When a spraying drone is packed, each rear arm swings in beside the frame and must stay there on the road. This clip holds it.

Datum: the middle of the frame rail's section, 125.5 mm past the middle of its length as seen from the arm's hinge; x outward, y along the rail away from the arm's hinge, z down.
- The rail is 32 wide and 66 high. Its top and bottom faces have M4 threads at x = 11.5, y = ±8.
- The folded arm is a 50 mm tube whose axis crosses y = 0 at x = 113, z = 92. Away from its hinge it runs 5.5 degrees outward and 11 degrees down.
- It arrives from outside, pushed in by hand.
- A soft liner, 62.3 mm across outside, lies between tube and clip.
- The hinge carries the arm's weight. A sideways jolt of 1 g pulls the tube outward with about 90 N.
- 6,000 a year; sun, chemicals and knocks.

The tube must snap in and out thousands of times, on a bracket that reaches 113 mm out and 92 mm down. Glass-filled nylon is springy enough for the jaw and stiff enough for the bracket, so both are one moulding, parted in its middle plane.

The jaw is a C, 62.4 mm inside, 12 mm wide and 5.2 mm thick. Its lips reach 8.5 mm past the tube's middle and spring about 2.6 mm apart to let it in. The bracket backs the jaw only on its inner side, which leaves the lips free to move.

The bracket is 24 mm wide, but solid it would sink and warp. Honeycomb pockets from both sides leave a 3 mm web and 2 mm ribs.

A 90 N pull at 92 mm gives 8 N m. The foot hooks over the rail's top and bottom, 66 mm apart, so that becomes a pair of forces of 125 N, and each hook also takes half of the pull itself. The lower hook is drawn outward with 125 + 45 = 170 N, and the upper end is pressed against the rail with 125 - 45 = 80 N. Each hook has two M4 screws; 85 N on each of the lower ones puts 6 MPa on the 3.5 mm nylon round it, which is little. Whether the snap itself holds 90 N has to be tested.

The model, in FreeCAD:

```python
"""Lower stowage clip."""

import math
import FreeCAD as App
import Part
from FreeCAD import Vector

RAIL_W = 32
RAIL_H = 66
RAIL_ROW = 11.5
CLIP_W = 26
CLIP_SCREW = 8
JAW_R = 31.2
JAW_LIP = 8.5
width, wall, backed = 12, 5.2, 217  # width, wall, and the angle to which the bracket backs it. The rear arms' jaws reach 15 past the landing skids
DRAFT = math.tan(math.radians(0.6))


def polar(r, degrees):
    return r * math.cos(math.radians(degrees)), r * math.sin(math.radians(degrees))


def outline(corners, z):
    """A wire at height z through corners (x, y), or (x, y, radius) where they are rounded."""
    points, turns = [Vector(c[0], c[1], z) for c in corners], []
    for k, p in enumerate(points):
        r = corners[k][2] if len(corners[k]) > 2 else 0
        if not r:
            turns.append((p,))
            continue
        u = (points[k - 1] - p).normalize()
        v = (points[(k + 1) % len(points)] - p).normalize()
        half = u.getAngle(v) / 2
        middle = p + (u + v).normalize() * (r / math.sin(half) - r)
        turns.append((p + u * (r / math.tan(half)), middle, p + v * (r / math.tan(half))))
    edges = []
    for a, b in zip(turns, turns[1:] + turns[:1]):
        if len(a) == 3:
            edges.append(Part.Arc(*a).toShape())
        edges.append(Part.makeLine(a[-1], b[0]))
    return Part.Wire(edges)


def inset(corners, d):
    """The counterclockwise corners with every side moved inward by d."""
    moved = []
    for k, c in enumerate(corners):
        a, b = corners[k - 1], corners[(k + 1) % len(corners)]
        u = Vector(c[0] - a[0], c[1] - a[1], 0).normalize()
        v = Vector(b[0] - c[0], b[1] - c[1], 0).normalize()
        m, n = Vector(-u.y, u.x, 0), Vector(-v.y, v.x, 0)
        shift = (m + n) * (d / (1 + m.dot(n)))
        r = c[2] if len(c) > 2 else 0
        if r:
            r += -d if u.cross(v).z > 0 else d
        moved.append((c[0] + shift.x, c[1] + shift.y, r))
    return moved


def hexagon(flats, x=0, y=0):
    return [(x + u, y + v) for u, v in (polar(flats / math.sqrt(3), 60 * k) for k in range(6))]


def prism(corners, z0, z1):
    """The outline raised from z0 to z1; it narrows toward z1."""
    top = inset(corners, abs(z1 - z0) * DRAFT)
    return Part.makeLoft([outline(corners, z0), outline(top, z1)], True, True)


CLIP_LIP = 3.5
CLIP_CELL = 11.4
CLIP_RIB = 2

# The jaw's centre, out from the rail's middle and toward the folded tube
jaw = Vector(113.8, 91.6, 0)


def jaw_half(r0, r1, h):
    """Half of a C about the origin, open toward +x; its lips reach past the tube's middle and spring 2.6 apart to let it in."""
    ring = Part.makeCone(r1, r1 - h * DRAFT, h).cut(Part.makeCone(r0, r0 + h * DRAFT, h))
    mouth = Part.Face(Part.makePolygon([
        Vector(JAW_LIP + DRAFT, -50, -1),
        Vector(50, -50, -1),
        Vector(50, -50, h + 1),
        Vector(JAW_LIP - (h + 1) * DRAFT, -50, h + 1),
        Vector(JAW_LIP + DRAFT, -50, -1),
    ])).extrude(Vector(0, 100, 0))
    return ring.cut(mouth)


# One half, with x out from the rail's middle, y toward the jaw and z up from the parting line
w, h = RAIL_W / 2, RAIL_H / 2
foot = [(6, h), (w, h), (w, -h), (6, -h), (6, -h - CLIP_LIP), (w + CLIP_LIP, -h - CLIP_LIP, 3), (w + CLIP_LIP, h + CLIP_LIP, 3), (6, h + CLIP_LIP)]
lower, upper = ((jaw.x + u, jaw.y + v) for u, v in (polar(JAW_R + 1.5, a) for a in (backed, 168)))
arm = [(w + 1.8, -h), (w + 8, -h), (47, 30, 30), lower, (jaw.x, jaw.y), upper, (w + 1.8, h + 2)]
face, pitch = CLIP_W / 2 - 1, CLIP_CELL + CLIP_RIB

# honeycomb
clear = JAW_R + wall + 0.025
depth = face - 1.5
field = prism(inset(arm, CLIP_RIB), face, 1.5).cut(
    Part.makeCone(clear + depth * DRAFT, clear, depth, jaw + Vector(0, 0, 1.5)))
cells = []
for i in range(6):
    for j in range(10):
        full = prism(hexagon(CLIP_CELL, 25 + i * pitch * math.sqrt(3) / 2, (j + i % 2 / 2) * pitch - 30.5), face, 1.5)
        cells += [cell for cell in full.common(field).Solids if cell.Volume > 60]

half = prism(foot, 0, CLIP_W / 2).fuse(prism(arm, 0, face))
half = half.cut(Part.makeCylinder(JAW_R + 1, CLIP_W, jaw))
half = half.fuse(jaw_half(JAW_R, JAW_R + wall, width / 2).translated(jaw))
half = half.cut(cells)
piece = half.fuse(half.mirror(Vector(0, 0, 0), Vector(0, 0, 1)))

# x runs out from the rail's middle, z toward the jaw
piece = piece.rotated(Vector(0, 0, 0), Vector(1, 0, 0), 90)

holes = [Part.makeCylinder(4.5 / 2, RAIL_H + 10, Vector(RAIL_ROW, y, -h - 5)) for y in (-CLIP_SCREW, CLIP_SCREW)]

result = piece.cut(holes).removeSplitter()
Part.show(result)
```
